The last layer round a transformer coil holds down its lead joints and protects them from handling. From the coil's centre, the covered long sides lie at 41.7 mm and the core's outer legs at 44.4 mm. At least 1.5 mm of air must remain there.

At each short face two soldered joints stand upright. They are 4.8 mm across, with their axes 57.9 mm out and 12 mm either side of the middle, and reach from 20 mm below mid-height to 5 mm above. Higher up, a clamping band reaches 60.5 mm out. The space ends 70 mm out at these faces. The core window is 66.6 mm high and must close freely. The part sees class 130 heat, a varnish dip and a bake. We build 5,000 coils a year.

The wrap must be thin along the sides and reach round the joints at the ends. Glass cloth tape wound round the finished coil does both and needs no tool. It stands the heat and lets varnish soak in.

It is 0.4 mm thick. On the long sides it lies flat on the coil and reaches 42.1 mm, so 2.3 mm of air is left to each outer leg. At the short faces it bows out by 8.2 mm to 61.8 mm inside. On that curve it just touches both 4.8 mm joints and holds them against the coil. It also passes outside the clamping band. Outside, it measures 62.2 mm from the centre, well within the 70 mm.

The wrap is 65.6 mm tall, which covers the joints completely and leaves 0.5 mm at each end of the window.

The part in OpenSCAD (millimetres):

```openscad
// Outer wrap.

$fn = 360;

TONGUE = 44.4;
WINDOW_H = 1.5 * TONGUE;
STACK = 68;  // gauged under pressure, to half a sheet
WINDOW_PLAY = 0.5;  // at each end, so that the E and I stacks close on each other
LINER_T = 0.3;
WRAP_H = WINDOW_H - 2 * WINDOW_PLAY;
TUBE_PLAY = 0.45;  // a flangeless tube with the EI bobbin's bore: 0.9 over the tongue, 1 over the stack
WEDGE_GAP = 0.5;
TUBE_R = 0.8;
TUBE_T = 1.2;
BARRIER_T = 0.6;
COVER_T = 0.3;
LAYER_PAPER = 0.13;  // a paper between two layers
WIRE_ENAMEL = 0.08;  // what enamel adds to a wire's diameter
BULGE = 1.05;  // layers don't lie dead flat on the coil's sides
ANCHOR_T = 0.2;
WRAP_T = 0.4;
WRAP_BOW = 8.2;
CORNER_X = STACK / 2 + WEDGE_GAP - TUBE_R;
CORNER_Y = TONGUE / 2 + TUBE_PLAY - TUBE_R;

// Thickness of a winding.
function build(layers, wire) =
    BULGE * (layers * (wire + WIRE_ENAMEL) + (layers - 1) * LAYER_PAPER);

// Radii of the coil's faces round the tube's corners.
PRIMARY_R = TUBE_R + TUBE_T + build(layers = 5, wire = 1.29);  // 16 AWG
SECONDARY_R = PRIMARY_R + BARRIER_T + build(layers = 4, wire = 1.9);
COVER_R = SECONDARY_R + COVER_T;
ANCHOR_R = COVER_R + LINER_T;
WRAP_R = ANCHOR_R + ANCHOR_T;

// Points of an arc, without its last one.
function arc(centre, r, from, to) =
    let (n = ceil($fn * abs(to - from) / 360))
    [for (i = [0 : n - 1])
        let (a = from + (to - from) * i / n)
        centre + r * [cos(a), sin(a)]];

// All that lies inside a turn: r is its radius round the tube's corners,
// bow is how far it bows out at both noses.
module plan(r, bow) {
    nose_r = r + (CORNER_Y^2 + bow^2) / (2 * bow);
    nose_x = CORNER_X + r + bow - nose_r;
    knee = asin(CORNER_Y / (nose_r - r));
    half = concat(
        arc([CORNER_X, CORNER_Y], r, 90, knee),
        arc([nose_x, 0], nose_r, knee, -knee),
        arc([CORNER_X, -CORNER_Y], r, -knee, -90),
        [[CORNER_X, -CORNER_Y - r]]
    );
    polygon(concat(half, [for (p = half) -p]));
}

linear_extrude(height = WRAP_H, center = true)
    difference() {
        plan(WRAP_R + WRAP_T, WRAP_BOW);
        plan(WRAP_R, WRAP_BOW);
    }
```
